- Holds a robot joint's output bearing and ring gear at their distance, and encloses the grease between them.
- Datum: the bearing's rear face, on the joint's axis. The ring gear's face is at 33 mm.
- Bearing and ring gear are both 135 mm across, centred by one aluminium housing bore of 135.01 mm.
- Sixteen M6 screws on a 120 mm circle, the first at 11.25°, clamp the whole stack. A 5 mm guide pin runs through at 0° on the same circle.
- A flexing steel cup, 100.8 mm across, turns inside.
- Tipping moment passed on from the bearing: 568 N m at peak.
- Grease must reach neither the screws nor the motor.
- 1,000 a year, two in each arm.

This is a plain distance ring, but its two faces carry the bearing's tipping moment. At peak that adds 2 × 568 / (16 × 0.06) = 1,183 N at the most loaded screw.

It is turned from 6061 tube and drilled. Aluminium grows with the housing, and at this size weighs about 0.43 kg where steel would weigh 1.25 kg.

The outside is 134.8 mm, 0.1 mm a side clear of the bore, so the ring never competes with the bearing and gear for centring. The 106 mm bore leaves 2.6 mm a side round the cup.

Each face has a groove for a 108 × 1.5 mm O-ring, between the bore and the screw holes. At 1.15 mm deep it squeezes the cord by 23 %. About 1 mm of land remains beside the 6.6 mm screw holes. The pin's hole has 0.2 mm of play, since the pin only lines up the holes.

CAD program (build123d, mm):

```python
"""Shoulder gear spacer, drawn in its place in the joint: z = 0 is the joint's output face, the bearing's rear face lies at z = 41.5 and the ring gear's face at z = 74.5."""

import math
from types import SimpleNamespace
from build123d import *

STACK_PIN_PLAY = 0.2  # across: that pin only clocks the rings, which the bore centres
RUN = 0.1  # a side: between this ring and the housing's bore; neither turns
LEAD = 0.5  # lead-in chamfer
EDGE = 0.3  # broken edge
CLEARANCE = {2: 2.4, 2.5: 2.9, 3: 3.4, 4: 4.5, 5: 5.5, 6: 6.6, 8: 9, 10: 11}
HEAD = {2.5: 4.5, 3: 5.5, 4: 7, 5: 8.5, 6: 10, 8: 13, 10: 16}  # ISO 4762
GEAR_SCREWS = 16
END_GAP = 1  # behind the wave generator
RING_GAP = 0.5  # from brake to motor encoder ring, and from that to the output's ring
RIDE_HEIGHT = 0.3  # of a read head over its ring
SHIM_T = 1
CHIP_H = 1.2  # the output's read head
WASHER_TRAVEL = 0.3  # left in the wave washer, for the growth of shaft and casing
RING_PILOT = 1  # of the motor encoder ring, in the shaft


def connector_sizes(name, poles, pitch, contact, wide, high, body, pins, plug_wide, nose, grip, grams):
    """A keyed pair whose plug goes in along its wires. body, pins: from the socket's mouth back to its end, and to its solder pins; nose, grip: what enters it, and what stands out with the boot."""
    return SimpleNamespace(name=name, poles=poles, pitch=pitch, contact=contact, wide=wide, high=high, body=body, pins=pins, plug_wide=plug_wide, nose=nose, grip=grip, grams=grams)


XT60 = connector_sizes("power connector XT60, 500 V, 30 A, 60 A peak", 2, 7.2, 3.5, 15.5, 8.4, 18.2, 16.4, 15.5, 7.8, 14, 4)
XT30 = connector_sizes("power connector XT30, 500 V, 15 A, 30 A peak", 2, 5, 2, 11.3, 5.2, 9, 13.1, 10.2, 6, 8, 1)
MR60 = connector_sizes("motor connector MR60, 500 V, 30 A, 60 A peak", 3, 6, 3.5, 20.6, 8.2, 13, 13, 20.6, 7.8, 14, 5)
MR30 = connector_sizes("motor connector MR30, 500 V, 15 A, 30 A peak", 3, 3.5, 2, 13.4, 5.2, 9, 9, 13.4, 6, 8, 1.2)


def circlip_sizes(shaft, t, groove, groove_w, edge, lug, lug_w, back, gap, hole, grams):
    """DIN 471. edge: of shaft beyond the groove; back: the ring's width opposite its gap."""
    return SimpleNamespace(shaft=shaft, t=t, groove=groove, groove_w=groove_w, edge=edge, lug=lug, lug_w=lug_w, back=back, gap=gap, hole=hole, grams=grams)


def bearing_sizes(bore, outside, wide, grams):
    return SimpleNamespace(bore_r=bore / 2, outer_r=outside / 2, wide=wide, grams=grams)


def module_sizes(name, k):
    """One size of joint: k = 0 for J1 and J2, 1 for J3, 2 for the wrist. Z runs from the output face to the cap, X toward the side port."""
    s = SimpleNamespace(name=name)
    # outside
    s.rim_r = (73, 59, 40)[k]  # bright ring, band and port
    s.barrel_r = (74, 60, 41)[k]
    s.length = (194, 166, 120)[k]  # to the top of the cap
    s.port_z = (94, 81, 63)[k]
    s.port_x = (78, 65, 46)[k]  # shoulder of the port
    s.blend = (3.8, 3.8, 3)[k]  # between barrel and port
    s.seam_z = (167.5, 141, 96.5)[k]  # where the slanted seam of the cap crosses the axis
    s.slant = (6, 6, 12)[k]
    s.ring_w = (7, 7, 4.5)[k]  # bright ring, which ends before the heads of the coupling screws
    s.band_w = (12, 10, 7)[k]  # black band at the output, wide enough to cover the screws' heads
    s.flange_rim = (5.8, 6, 3.6)[k]  # the bright ring at the output stays clear of the countersinks
    s.link_band_w = (15, 15, 13)[k]  # black band on a link
    s.seat_r = (71.5, 57.5, 39)[k]  # under the bands
    # cap
    s.cap_wall = (2.5, 2.5, 2)[k]
    s.cap_round = (7, 7, 4)[k]
    s.dish_r = (60, 47, 31)[k]
    s.dish_h = (2, 2, 1)[k]
    s.cap_screw = (3, 3, 2.5)[k]
    s.cap_screw_lengths = (20, (30, 30, 35)[k])  # on the shallow and on the deep side
    s.cap_screw_r = (68, 53.5, 35)[k]
    s.cap_screw_angle = (0, 0, 180)[k]
    s.cap_sink = (6.5, 6.5, 5)[k]  # the heads seat this far under the top
    s.lug_r = (4.2, 4.2, 3.5)[k]
    s.cap_thread = 10
    # coupling: a spigot in a socket, with a ring of radial screws under the band
    s.spigot_r = (62.5, 50, 33)[k]
    s.spigot_l = (18, 16, 11.2)[k]
    s.spigot_play = (0.035, 0.03, 0.025)[k]  # a side, off the spigot
    s.neck_r = (54.5, 43, 28)[k]  # inside the spigot
    s.joint_screw = (5, 4, 3)[k]
    s.joint_screw_l = (16, 14, 10)[k]
    s.joint_screws = (16, 16, 12)[k]
    s.joint_screw_z = s.ring_w + s.band_w / 2
    s.key_d, s.key_l, s.key_r = (4, 3, 3)[k], (10, 8, 8)[k], (67, 53.75, 36)[k]  # a dowel in the shoulder, so that it fits one way only
    # housing
    s.wall = (5, 4.5, 4)[k]
    s.mouth_z = s.ring_w + s.band_w + 0.5
    s.glide_r = (71, 57.5, 38.3)[k]  # seat of the sliding ring
    s.ledge_t = (12, 10, 6)[k]  # inner flange that the gear is screwed to
    s.window_w, s.window_h = (56, 46, 38)[k], (35, 30, 23)[k]  # wire way from barrel to port
    s.pocket_x = (40, 34, 24)[k]  # floor of the port's two side pockets
    # output flange
    s.socket_z = (18.5, 16.5, 11.5)[k]
    s.web_z = s.socket_z + (8, 7, 4.5)[k]
    s.web_r = (68.9, 55.9, 36.7)[k]
    s.socket_round, s.web_round = (1.5, 1.5, 1.2)[k], 0.7  # on both sides of the neck between socket and web
    s.flange_screw = (6, 5, 4)[k]
    s.flange_screw_l = (20, 16, 12)[k]
    s.flange_screws = (12, 12, 8)[k]
    s.flange_screw_r = (38, 30, 18.8)[k]
    s.dowel_d, s.dowel_l = (6, 5, 3)[k], (16, 14, 8)[k]
    s.pilot_r, s.pilot_l = (16, 14, 8)[k], (5, 4, 3)[k]
    # crossed roller bearing, which its maker drills to suit the gear
    s.gear_r = (67.5, 55, 35)[k]  # one bore centres bearing, ring gear and bearing plate
    s.roller_r = (48.5, 39, 25)[k]
    s.roller_d = (6, 5, 3)[k]
    s.outer_z = s.web_z + (1, 1, 0.5)[k]
    s.spacer_z = s.web_z + (15, 13, 10)[k]
    # strain wave gear, with the ring gear and cup of the CSG-2A component sets
    s.gear_size, s.ratio = (40, 32, 20)[k], (120, 100, 100)[k]
    s.teeth_r = s.gear_size * 2.54 / 2
    s.spacer_r = (53, 43, 26.5)[k]
    s.cup_wall = (0.8, 0.7, 0.5)[k]
    s.boss_r, s.boss_t = (32, 26, 16)[k], (8, 6.5, 3.8)[k]
    s.boss_z = s.spacer_z - 1
    s.cup_screw = (10, 8, 5)[k]
    s.cup_screw_l = (25, 20, 14)[k]
    s.cup_screw_r = s.boss_r - HEAD[s.cup_screw] / 2
    s.clamp_z, s.clamp_t, s.clamp_round = s.boss_z + s.boss_t, (4, 3, 2.5)[k], (1.5, 1.2, 0.8)[k]  # the ring under the screws' heads
    s.ring_z = s.boss_z + (34, 28, 21.5)[k]
    s.plate_z = s.ring_z + (17, 14, 7.5)[k]
    s.gear_screw = (6, 5, 3)[k]
    s.gear_screw_l = (75, 60, 45)[k]
    s.gear_screw_r = (60, 50, 31)[k]
    s.gear_screw_z = s.outer_z + (6.5, 7, 3.5)[k]
    s.stack_pin_d, s.stack_pin_l = (5, 4, 3)[k], (80, 60, 40)[k]  # stands in the ledge, and guides each ring onto the screws' holes
    s.gear_torque = (382, 178, 52)[k]  # rated, N m
    s.rated, s.peak, s.speed = (380, 150, 40)[k], (568, 333, 82)[k], (120, 120, 180)[k]  # N m, N m, degrees a second
    # O-rings on the faces round the gear's grease
    s.cord, s.groove_w, s.groove_depth = (1.5, 1.5, 0.8)[k], (1.984, 1.984, 1.191)[k], (1.15, 1.15, 0.6)[k]
    s.stack_o_ring, s.flange_o_ring = (108, 89, 55)[k], (62, 49, 30)[k]  # their bores
    # motor cartridge
    s.casing_z = s.plate_z + (5, 4, 3)[k]
    s.ledge_z = s.casing_z + (4, 3, 2.5)[k]
    s.step_h = (2, 1.5, 1.2)[k]  # the plate's pilot in the casing
    s.stator_r, s.stack = (50, 40, 26)[k], (28, 22, 16)[k]
    s.casing_r = (52.5, 42.5, 28)[k]
    s.stator_rim = (1.8, 1.5, 1)[k]  # shoulder that the stack seats on
    s.winding_h = (6, 5.5, 4)[k]
    s.gap_r, s.rotor_bore_r = (37.5, 30, 18.5)[k], (22, 20, 11.5)[k]
    s.slots, s.poles = (24, 18, 18)[k], (28, 20, 16)[k]
    s.motor_torque = (4.5, 2, 0.52)[k]
    s.front = bearing_sizes(17, 26, 5, 8) if k == 2 else bearing_sizes(30, 42, 7, 24)  # 6803, 6806: floats on the wave washer
    s.rear = bearing_sizes(30, 37, 4, 7) if k == 2 else bearing_sizes(40, 52, 7, 33)  # 6706, 6808: held both ways, against the wave generator's thrust
    s.seal_r, s.seal_w = (18.5, 18.5, 11.5)[k], (4, 4, 3)[k]
    s.hub_r = (24, 24, 15.5)[k]
    s.lip_t, s.lip_r = (1.5, 1.5, 1)[k], (24.3, 24.3, 17.3)[k]  # lip_r: of casing and brake, on each side of the rear bearing's outer ring
    s.washer_t = (0.5, 0.5, 0.3)[k]
    s.washer_z = s.plate_z + s.lip_t + s.seal_w
    s.front_z = s.washer_z + s.washer_t + WASHER_TRAVEL
    s.stack_z = s.front_z + s.front.wide + 0.5
    s.bottom_z = s.stack_z + s.stack + s.winding_h + (1, 1, 0.6)[k]
    s.brake_z = s.bottom_z + (6, 5.5, 4)[k]
    s.rear_z = s.bottom_z + s.lip_t
    s.snap_z, s.snap_land = s.rear_z + s.rear.wide, (3.2, 3.2, 2.5)[k]  # snap_land: of shaft beyond the ring's groove
    s.notch_d, s.notch_depth = (15.875, 15.875, 11.113)[k], (4, 4, 3)[k]  # for the motor's leads
    # hollow shaft and cable tube
    s.shaft_bore_r = (11.5, 11.5, 6.5)[k]
    s.nose_r, s.flats = (14, 14, 8)[k], (26.4, 26.4, 14.8)[k]
    s.clip = circlip_sizes(16, 1, 15.2, 1.1, 1.5, 3.7, 3.4, 2.2, 3.3, 1.7, 0.76) if k == 2 else circlip_sizes(28, 1.5, 26.6, 1.6, 2.5, 4.7, 4, 3.2, 4.2, 2, 2.7)
    s.clip_room_r = (19.2, 19.2, 12)[k]  # in the wave generator's hub, for the opened circlip
    s.cam_z = s.plate_z - END_GAP  # the wave generator lies between this shoulder and the circlip
    s.clip_z = s.cam_z - (13.5, 10, 6)[k]
    s.nose_z = s.clip_z - s.clip.t - s.clip.edge
    s.tail_r, s.tail_flats = (19.5, 19.5, 14.5)[k], (37, 37, 27.4)[k]
    s.shoulder_r, s.rotor_collar_r, s.rear_shoulder_r = (16.5, 16.5, 9.6)[k], (23.5, 22.5, 13)[k], (21.8, 21.8, 16)[k]
    s.tube_r, s.tube_bore_r = (11, 11, 6)[k], (9, 9, 4.5)[k]
    s.tube_seat_r, s.collar_r, s.collar_t = (11.4, 11.4, 6.4)[k], (12.5, 12.5, 7.2)[k], (2, 2, 1.5)[k]
    s.tube_seal_r, s.tube_seal_w = (20, 20, 12.5)[k], (7, 7, 5)[k]
    s.tube_seal_z = s.nose_z - LEAD - s.tube_seal_w
    s.steady = bearing_sizes(12, 18, 4, 3) if k == 2 else bearing_sizes(20, 27, 4, 6)  # 6701, 6704: carries the tube's end, in the shaft's tail
    # brake, encoders and board
    s.brake_r, s.disc_r = (42, 40, 27)[k], (31, 31, 20)[k]
    s.brake_end = s.brake_z + (20, 15, 10)[k]
    s.brake_torque, s.brake_watts = (5, 2.5, 0.6)[k], (15, 12, 8)[k]
    s.disc_z, s.disc_l = s.brake_end - (8.5, 7, 4.8)[k], (5.5, 4.4, 2.8)[k]
    s.lever_r, s.lever_w, s.lever_t = (56, 52, 35)[k], (8, 8, 6)[k], (2, 2, 1.5)[k]
    s.board_screw_l = (6, 6, 5)[k]
    s.small_screw, s.brake_screw_l = (3, 3, 2.5)[k], (25, 20, 14)[k]
    s.post_r, s.post_h, s.post_flats = (35, 35, 23.5)[k], (8, 8, 7)[k], (5.5, 5.5, 5)[k]
    s.board_z = s.brake_end + SHIM_T + s.post_h
    s.shaft_end = s.brake_end + RING_GAP
    s.steady_z = s.shaft_end - RING_PILOT - s.steady.wide
    s.motor_track_z, s.output_track_z = s.shaft_end + (2.5, 2.5, 2)[k], s.board_z - CHIP_H - RIDE_HEIGHT  # the faces of the encoder rings
    s.motor_track_r, s.output_track_r, s.track_w = (24, 24, 17)[k], (15, 15, 9.9)[k], (8, 8, 5)[k]
    s.ring_screw, s.ring_screw_r = (2.5, 2.5, 2)[k], (16.5, 16.5, 11.7)[k]
    s.ring_screw_l, s.ring_thread, s.set_screw_l = (8, 8, 6)[k], (7, 7, 5)[k], (6, 6, 4)[k]
    s.board_r, s.board_hole_r = (46, 46, 30)[k], (10, 10, 6)[k]
    s.ear_r, s.ears = (63, 52, 35)[k], [(72, 169), (222, 288)] if k == 2 else [(68, 104)]  # from angle to angle, where the board is wider
    s.plug, s.motor_plug = (XT60, XT60, XT30)[k], (MR60, MR30, MR30)[k]
    s.tube_plug_angle, s.tube_plug_r, s.tube_control_r = (180, 180, 160)[k], (11, 11, 8)[k], (17, 17, 13)[k]  # the radii: where the wires leave the plugs
    s.port_plug_at, s.port_control_at = ((8, -20), (16, -8.2)) if k == 2 else ((16, -26), (24, -11))  # the sockets' mouths
    s.motor_plug_r, s.signal_plug_r = (57.5, 47, 32)[k], (39, 39, 26)[k]
    s.wire_r = (60.5, 51.5, 33.5)[k]  # where the wires run down beside the motor
    s.loop_r = (38, 30, 22)[k]  # their slack loop in the coupling
    s.grams = {"cup": (260, 140, 38)[k], "ring gear": (700, 400, 100)[k], "cam": (560, 290, 55)[k], "inner ring": (690, 380, 118)[k], "outer ring": (640, 360, 124)[k], "stack": (750, 385, 130)[k],
               "windings": (235, 120, 35)[k], "rotor": (580, 240, 70)[k], "brake": (570, 340, 100)[k], "disc": (35, 30, 8)[k], "lever": (4, 3, 1.5)[k], "motor ring": (40, 40, 16)[k],
               "output ring": (25, 25, 9)[k], "washer": (1, 1, 0.25)[k], "snap ring": (3.3, 3.3, 2.5)[k], "tube seal": (11, 11, 3.5)[k]}
    s.bus_d, s.phase_d = (3, 2.3, 2.3)[k], (2.4, 2.2, 1.4)[k]  # bus_d: of the wires through the cable tube
    return s


LARGE = module_sizes("Shoulder", 0)


def polar(r, degrees, z=0):
    return Vector(r * math.cos(math.radians(degrees)), r * math.sin(math.radians(degrees)), z)


def half_section(*corners):
    """The sketch that a round piece is revolved from. A corner is (r, z), (r, z, chamfer) or (r, z, 0, radius)."""
    with BuildSketch(Plane.XZ) as section:
        with BuildLine():
            Polyline(*[corner[:2] for corner in corners], close=True)
        make_face()
        for r, z, *edge in corners:
            if edge:
                vertex = section.vertices().sort_by_distance((r, z, 0))[0]
                chamfer(vertex, edge[0]) if edge[0] else fillet(vertex, edge[1])
    return section.sketch


def ring_section(inner, outer, low, high, edge=0):
    return half_section(*[(r, z, edge) if edge else (r, z) for r, z in ((inner, low), (outer, low), (outer, high), (inner, high))])


def circle_of(r, count, z=0, start=0):
    """Places on a bolt circle."""
    return [Location(polar(r, start + 360 * i / count, z)) for i in range(count)]


def half_step(count):
    return 180 / count


def gear_screw_places(s, z):
    return circle_of(s.gear_screw_r, GEAR_SCREWS, z, half_step(GEAR_SCREWS))


def stack_pin_place(s, z):
    return Location(polar(s.gear_screw_r, 0, z))


def drill_for_gear_screws(s):
    """Their holes, and the stack pin's."""
    with Locations(gear_screw_places(s, s.ledge_z)):
        Hole(CLEARANCE[s.gear_screw] / 2, s.ledge_z)
    with Locations(stack_pin_place(s, s.ledge_z)):
        Hole((s.stack_pin_d + STACK_PIN_PLAY) / 2, s.ledge_z)


def groove_radius(s, bore):
    return (bore + s.cord) / 2


def groove_section(s, bore, z, into):
    """An O-ring's groove in the face at z; `into` is +1 or -1 along the axis."""
    r = groove_radius(s, bore)
    return ring_section(r - s.groove_w / 2, r + s.groove_w / 2, *sorted((z, z + into * s.groove_depth)))


def spacer_section(s):
    outer = s.gear_r - RUN
    return half_section((s.spacer_r, s.spacer_z, EDGE / 1.5), (outer, s.spacer_z, LEAD), (outer, s.ring_z, LEAD), (s.spacer_r, s.ring_z, EDGE / 1.5))


def stack_grooves(s):
    """The faces that hold the stack's O-rings, and the way into each: both of the spacer, and the bearing plate's."""
    return [(s.spacer_z, 1), (s.ring_z, -1), (s.plate_z, 1)]


s = LARGE

with BuildPart() as spacer:
    revolve(spacer_section(s), Axis.Z)
    for face in stack_grooves(s)[:2]:
        revolve(groove_section(s, s.stack_o_ring, *face), Axis.Z, mode=Mode.SUBTRACT)
    drill_for_gear_screws(s)

result = spacer.part
```
